A spill tray under six laboratory heaters is folded from 0.8 mm stainless 304 and is open at both ends. This part closes an end. Depths are from the instrument's front, heights from the tray's underside.

- Tray outline: front lip from 168 mm, height 15, sloping down to 178 mm, height 0. Flat to the rear wall at 517 mm.
- A gutter, centred at 368.75 mm, is 15 mm deep, about 27 mm wide at the top and 21 mm at the bottom.
- Spills must stand 12 mm deep without leaking.
- A 16 mm square wiring tube runs the tray's length, its axis at depth 371, height 40. It rests on this part and is welded there: 3 N.
- A frame post is 3.8 mm outboard of the folded sheet's edge.
- Hot acidic boil-over.
- 400 a year.

With 3.8 mm to the post there is no room for a folded flange outside, so the end is a flat plate set against the sheet's edge. In 0.8 mm it leaves 3 mm free. The same 304 as the tray stands the acid and welds to it at equal thickness.

The laser cuts the lower edge to the tray's outside, gutter included, so one seam runs round the whole profile and can be welded tight. The upper edge is 15 mm high, which holds 12 mm of spill on the 0.8 mm floor with 2 mm to spare.

The wiring tube needs a seat at 32 mm. An ear rises from the edge, 30 mm wide at its root and 22 mm at its top. Its notch is 16.2 mm wide and 4 mm deep, so the tube drops in, can't shift sideways and is held for welding. Free edges are deburred, since leads pass over them.

The part in build123d (millimetres):

```python
"""Tray end."""

from build123d import *

FLASK_Y = 362
SKIN = 1
BOX_Z = 485
TRAY_FRONT = 178
TRAY_REAR = 517
TRAY_T = 0.8
TRAY_LIP = 15
TRAY_FLARE = 10
TRAY_Z = BOX_Z + SKIN
PILLAR_CIRCLE = 27
GUTTER_TOP = 26
GUTTER_W = 20
GUTTER_DEEP = 15
GUTTER_Y = FLASK_Y + PILLAR_CIRCLE / 4  # midway between the heaters' feet, where the tray sags most
DUCT = 16
DUCT_Y = 371
DUCT_Z = 526
DUCT_EAR = 3
DUCT_SEAT = 4


def outline(plane, *corners):
    """A closed outline; a third number at a corner rounds it."""
    with BuildSketch(plane) as section:
        with BuildLine():
            Polyline([c[:2] for c in corners], close=True)
        make_face()
        for corner in corners:
            if len(corner) == 3:
                fillet(section.vertices().sort_by_distance((*corner[:2], 0))[0], corner[2])
    return section.sketch


def tray_line(level, out):
    """The corners of the tray's section from the front lip to the gutter's far side, with the floor at level and the walls moved out."""
    top, foot, low = GUTTER_TOP / 2 + out, GUTTER_W / 2 + out, level - GUTTER_DEEP
    return [(TRAY_FRONT - TRAY_FLARE - out, TRAY_LIP), (TRAY_FRONT - out, level), (GUTTER_Y - top, level), (GUTTER_Y - foot, low), (GUTTER_Y + foot, low),
            (GUTTER_Y + top, level)]


seat, edge = DUCT_Z - DUCT / 2 - TRAY_Z, DUCT / 2 + DUCT_EAR
ear = [(edge + DUCT_SEAT, TRAY_LIP, 3), (edge, seat + DUCT_SEAT, 1), (DUCT / 2 + 0.1, seat + DUCT_SEAT), (DUCT / 2 + 0.1, seat)]
top = [(DUCT_Y + y, *rest) for y, *rest in ear] + [(DUCT_Y - y, *rest) for y, *rest in ear[::-1]]
with BuildPart() as part:
    extrude(outline(Plane.YZ, *tray_line(0, TRAY_T / 2), (TRAY_REAR, 0), (TRAY_REAR, TRAY_LIP), *top), TRAY_T, dir=(1, 0, 0))

result = part.part
```
